- Guides three leads, 6, 5 and 4 mm thick, out of a rover's deck toward its arm.
- Deck: 2 mm acrylic with a 25 mm hole. Datum: the hole's centre on the deck's top face.
- The arm's shoulder is 117 mm ahead, 95 mm to the side and 132 mm up. The arm turns, so the leads need a free arch and no sharp edge.
- A rubber bush grips the leads near the outlet. It is a disc 18.4 mm across and 3 mm thick, pushed in from the end.
- Load: only the pull of the leads.
- One a year, in dry, dusty conditions.

Leads that rose straight up would have to bend sharply toward the arm. The tube therefore leans 30° to the rear, away from the arm, and the leads set off in a wide arch. A leaning tube on a flat foot is awkward to machine and easy to print, so this is solid PETG, printed standing on its spigot, with support under the flange, which overhangs the spigot by 2.1 mm all round.

- The tube is 48 mm long, 22 mm outside and 17 mm inside. The bore's upper edge is chamfered for the leads. So is its lower edge, where they come in from below: left sharp, it would meet them with a corner of only 60° at the rear, and the 0.5 mm chamfer turns that into two of 120°.
- The groove for the bush starts 43 mm up. It leaves 1.8 mm of wall around it and a 2 mm lip above, over which the soft disc is pushed.
- A 29 mm flange lies on the deck, and a 24.8 mm spigot fills the hole to the deck's full 2 mm. Glue on both is enough for the pull of the leads, and acrylic is spared more screw holes.

CAD program (build123d, mm):

```python
"""Cable spout."""

import math
from build123d import *

SHEET = 2
SPOUT = (22, 17, 48)  # outside, bore, length
SPOUT_LEAN = 30
SPOUT_BUSH = (18.4, 3, 43)  # outside, thickness, place along the spout
GROMMET_HOLE = 25
Z = Vector(0, 0, 1)
CUT = Mode.SUBTRACT
STANDING = (Align.CENTER, Align.CENTER, Align.MIN)


def facing(at, way, x_dir=None):
    return Location(Plane(origin=at, z_dir=way, x_dir=x_dir))


def boss(d, at, way, length, mode=Mode.ADD):
    with Locations(facing(at, way)):
        Cylinder(d / 2, length, align=STANDING, mode=mode)


def bore(d, at, way, depth, lead=0):
    boss(d, at, way, depth, CUT)
    if lead:
        with Locations(facing(at, way)):
            Cone(d / 2 + lead, d / 2, lead, align=STANDING, mode=CUT)


outside, inside, length = SPOUT
lean = (math.sin(math.radians(SPOUT_LEAN)), 0, math.cos(math.radians(SPOUT_LEAN)))
with BuildPart() as spout:
    boss(outside, Vector(lean) * -10, lean, length + 10)
    split(bisect_by=Plane.XY)
    boss(GROMMET_HOLE + 4, (0, 0, 0), Z, 2)
    boss(GROMMET_HOLE - 0.2, (0, 0, 0), -Z, SHEET)
    bore(inside, Vector(lean) * length, Vector(lean) * -1, length + 15, 0.5)
    bore(SPOUT_BUSH[0], Vector(lean) * SPOUT_BUSH[2], lean, SPOUT_BUSH[1])  # groove for the bush
    chamfer(spout.edges().group_by(Axis.Z)[0].sort_by(SortBy.LENGTH)[0], 0.5)  # the bore's lower edge, where the leads come in

result = spout.part
```
